Design the cover for a small amplifier box that is screwed to the side of a press actuator, indoors among belt dust at 10 to 40 °C. The box's rim is 90 x 64 mm with 4 mm corner radii, round an opening of 70 x 56 mm, and has four M4 threads at 80 x 54 mm, centred on it; on the rim lies a 2 mm rubber gasket of the same outline, which has to be squeezed evenly to 1.6 mm. The cover comes off whenever the force signal is trimmed, carries no load but the gasket's pressure, and has 38 mm of room above the gasket; 120 are made a year.

An even squeeze of 0.4 mm asks for a flat, stiff plate, since the screws stand 80 mm apart along the box. The lid is 7 mm thick throughout. A plate of 2.5 mm would bend (7 / 2.5)³ = 22 times as far under the same gasket pressure.

The thickness also takes the screw heads. Counterbores 8 mm wide and 4.5 mm deep sink the 4 mm heads of the M4 screws below the surface and leave 2.5 mm of metal to clamp.

The outline repeats the rim, 90 x 64 mm with 4 mm corners, so the whole gasket is covered and nothing overhangs. The underside is plain, because the gasket does the sealing and the screws place the lid.

It is milled from 6061 aluminium, as 120 a year would not repay a casting die, and painted light grey. The upper edges are chamfered 0.5 mm.

The model, in OpenSCAD:

```openscad
// Amplifier lid.

$fn = 96;

EDGE = 0.5;
CLEARANCE = 4.5;         // M4
COUNTERBORE = [8, 4.5];  // diameter, depth
BOX_L = 90;
BOX_W = 64;
BOX_CORNER = 4;
LID_T = 7;
LID_GRID = [80, 54];
eps = 0.01;

module corners(grid, z = 0) {
    for (i = [-1, 1], j = [-1, 1])
        translate([i * grid[0] / 2, j * grid[1] / 2, z])
            children();
}

module rounded_rectangle(l, w, r) {
    offset(r = r)
        square([l - 2 * r, w - 2 * r], center = true);
}

// The room of a counterbored hole below z = 0.
module counterbored(thickness) {
    d = COUNTERBORE[0];
    depth = COUNTERBORE[1];
    translate([0, 0, -depth])
        cylinder(d = d, h = depth + eps);
    translate([0, 0, -thickness - eps])
        cylinder(d = CLEARANCE, h = thickness + eps);
}

module lid() {
    difference() {
        // plate with a chamfered top edge
        hull() {
            linear_extrude(LID_T - EDGE)
                rounded_rectangle(BOX_L, BOX_W, BOX_CORNER);
            linear_extrude(LID_T)
                rounded_rectangle(BOX_L - 2 * EDGE, BOX_W - 2 * EDGE, BOX_CORNER - EDGE);
        }
        corners(LID_GRID, LID_T)
            counterbored(LID_T);
    }
}

lid();
```
